- Sets a robot mower's cutting height: the owner turns it from below with a 10 mm socket key, and the cutter rises or falls 1 mm a turn.
- Datum: underside of the tub's floor boss, 0, z upward, in mm.
- Floor: 8.4 hole, with an O-ring 8 x 2 in a recess 11.3 across, from 3.8 to 6.5.
- Guide above it: 8.1 bore from 6.5 to 15.5, ending in a flat ledge that carries the screw's load.
- Cutter: an M6 threaded ear, 12 high. Its lower face moves from 61 to 96.
- Two M6 nuts, 5.2 high each, sit above the ear's highest place as its stop.
- The cover is 130 above the datum.
- Load: 18 N of cutter weight, with vibration. It must not creep.
- Wet grass below the floor. 4,000 a year.

The thread has to serve the ear from 61 mm and both nuts up to 96 + 12 + 10.4 = 118.4 mm. It runs from 58 to 120 mm. M6 x 1 gives the 1 mm a turn, and its slope of about 3.4 degrees is too flat for 18 N to turn it back.

The head is a 10 mm hexagon, 8 mm high, just under the floor. Above it an 8 mm journal runs in the O-ring and the guide.

The screw hangs on an E-clip that rests on the guide's ledge, in a groove 6 mm across. That groove lies on a thinner stem of 7 mm, so its edges pass the O-ring without cutting it. A 15 degree cone then leads the journal in.

It is headed from stainless 304 wire, with thread and groove rolled: 4,000 a year without turning, and a smooth thread. Passivated, it stands the wet.

CAD program (FreeCAD, mm):

```python
"""Height screw. z is counted from the lawn: the underside of the tub's floor boss, the brief's datum, is at z = 81."""

import math
import FreeCAD as App
import Part
from FreeCAD import Vector

FLOOR_Z, TUB_WALL = 84, 3.5
FLOOR_TOP = FLOOR_Z + TUB_WALL
CUT_LOW = 25
CUT_HIGH = 60
CUP_ABOVE_EDGE = 21
CUP_FLANGE_Z = 96
CUP_TOP = 108
GUIDE_TOP, TOP_STOP_Z = CUT_LOW + CUP_ABOVE_EDGE + CUP_FLANGE_Z, CUT_HIGH + CUP_ABOVE_EDGE
LEADSCREW_D = 8
LEADSCREW_THREAD = 6
LEADSCREW_PITCH = 1
LEADSCREW_HEX = 10
STOP_NUT_Z = TOP_STOP_Z + CUP_TOP
LEADSCREW_HEAD, LEADSCREW_NECK, LEADSCREW_RUN_OUT, LEADSCREW_TIP = (TOP_STOP_Z - 8.2, TOP_STOP_Z - 0.2), GUIDE_TOP - 8, GUIDE_TOP - 3, STOP_NUT_Z + 12
LEADSCREW_BLANK = LEADSCREW_THREAD - 0.65 * LEADSCREW_PITCH  # before the thread is rolled
LEADSCREW_JOURNAL, LEADSCREW_STEM, LEADSCREW_LEAD_IN = FLOOR_TOP + 5, 7, 15  # above the journal it is thinner, so that the clip's groove passes the O-ring without touching it
LEADSCREW_CLIP_Z = FLOOR_TOP + 9
LEADSCREW_GROOVE = (6, LEADSCREW_CLIP_Z - 0.05, 0.75)  # DIN 6799 6: diameter, height, width


def tan(degrees):
    return math.tan(math.radians(degrees))


def turned(*profile):
    """A profile of (radius, z) points, revolved about z."""
    points = [Vector(r, 0, z) for r, z in profile]
    section = Part.Face(Part.makePolygon(points + points[:1]))
    return section.revolve(Vector(0, 0, 0), Vector(0, 0, 1), 360)


def height_screw_profile(d):
    """From the tip, d across, to the head; the lower cone leads the journal into its O-ring."""
    journal, stem, blank, cone = LEADSCREW_D / 2, LEADSCREW_STEM / 2, LEADSCREW_BLANK / 2, LEADSCREW_RUN_OUT - 1.5 * LEADSCREW_PITCH
    lead_in = [(stem, round(LEADSCREW_JOURNAL + (journal - stem) / tan(LEADSCREW_LEAD_IN), 1)), (journal, LEADSCREW_JOURNAL)]
    return [(blank - 0.3, LEADSCREW_TIP), (d / 2, LEADSCREW_TIP - 0.6), (d / 2, LEADSCREW_RUN_OUT), (blank, LEADSCREW_RUN_OUT - 0.3), (blank, cone), (stem, LEADSCREW_NECK), *lead_in, (journal, LEADSCREW_HEAD[1])]


def make_height_screw():
    """M6, greased. It locks itself, and its O-ring keeps it from creeping."""
    d, z, wide = LEADSCREW_GROOVE
    screw = turned((0, LEADSCREW_TIP), *height_screw_profile(LEADSCREW_THREAD), (0, LEADSCREW_HEAD[1]))
    screw = screw.cut(turned((d / 2, z), (d, z), (d, z + wide), (d / 2, z + wide)))
    corner = LEADSCREW_HEX / 2 / math.cos(math.radians(30))
    angles = [math.radians(60 * i) for i in range(6)]
    points = [Vector(corner * math.cos(a), corner * math.sin(a), LEADSCREW_HEAD[0]) for a in angles]
    hexagon = Part.Face(Part.makePolygon(points + points[:1]))
    head = hexagon.extrude(Vector(0, 0, LEADSCREW_HEAD[1] - LEADSCREW_HEAD[0]))
    return screw.fuse(head).removeSplitter()


result = make_height_screw()
Part.show(result)
```
